Connect a mower's plastic cutting disc to its motor shaft. Speed 2300 rpm, torque 0.25 N m, 0.5 at peak. If a blade is lost, the disc pulls sideways with about 13 N.

Datum: the disc's upper face, z = 0, and the shaft's axis; mm.
- Disc: 3 thick, centre bore 14.1, three clearance holes for M4 x 8 screws on a 26 circle, put in from below.
- Shaft, from above: 8 across with a flat to 7.5. It steps up to 10 at z = 12.5 and ends at z = -2, with an M4 hole in its end. An M4 screw and a washer 12 x 2.5 go there.
- Motor housing above: underside at z = 12, with a hole 22.15 across round the shaft. In the hole the motor's face stands at z = 13. Four motor screw heads, 8 across on a 36 circle, come down to z = 8.9. Outside radius 24 a shield comes down to z = 9.

Wet grass and its juice reach everything. The disc must run true and must never drop off. 20,000 a year.

Running true means that bore, pilot and disc face must share one axis, so the hub is turned from bar. Aluminium 6061-T6 holds M4 threads, and anodising protects it from grass juice.

A 14 mm pilot, 3 mm long, centres the disc. The flange is 36 mm across and 5 mm thick, which uses all 5 mm of thread that the disc's screws have left. Above it stands an 18 mm boss, 7.5 mm high.

The boss ends at z = 12.5, against the shaft's step. The pilot's foot is 1 mm below the shaft's end, so the washer clamps the hub and not the shaft. At 2 kN the joint on the step alone holds 2000 x 0.15 x 4.75 = 1.4 N m, nearly three times the peak. An M4 set screw in the boss bears on the flat as a second lock. It is tightened before the shield goes on, which would block its key. The end screw, the set screw and the disc's three screws all get thread lock, so that vibration doesn't loosen them.

The boss reaches 0.5 mm into the hole above, which hinders grass a little. It stays 0.5 mm below the motor's face, and the flange 3.9 mm below the motor's screw heads. Outer edges and bore have 0.5 mm chamfers.

CAD program (OpenSCAD, mm):

```openscad
// Disc hub.

$fn = 96;

CUTTER_SHAFT = 8;
DISC_PCD = 26;
// pilot, flange and boss: diameter and length of each
pilot_d = 14;
pilot_l = 3;
flange_d = 36;
flange_t = 5;
boss_d = 18;
boss_l = 7.5;
SET_SCREW_Z = 8.8;
HUB_CHAMFER = 0.5;
eps = 0.01;

module section() {
    c = HUB_CHAMFER;
    bore_r = CUTTER_SHAFT / 2;
    top = flange_t + boss_l;
    polygon([
        [bore_r, -pilot_l + c],
        [bore_r + c, -pilot_l],
        [pilot_d / 2 - c, -pilot_l],
        [pilot_d / 2, -pilot_l + c],
        [pilot_d / 2, 0],
        [flange_d / 2 - c, 0],
        [flange_d / 2, c],
        [flange_d / 2, flange_t - c],
        [flange_d / 2 - c, flange_t],
        [boss_d / 2, flange_t],
        [boss_d / 2, top - c],
        [boss_d / 2 - c, top],
        [bore_r + c, top],
        [bore_r, top - c]
    ]);
}

// z = 0 is the flange's face against the disc.
module disc_hub() {
    difference() {
        rotate_extrude() section();

        for (k = [0 : 2])
            rotate([0, 0, 60 + 120 * k])
                translate([DISC_PCD / 2, 0, -eps])
                    cylinder(r = 2, h = flange_t + 2 * eps); // M4

        translate([0, 0, SET_SCREW_Z])
            rotate([0, 90, 0])
                cylinder(d = 4, h = boss_d); // M4
    }
}

disc_hub();
```
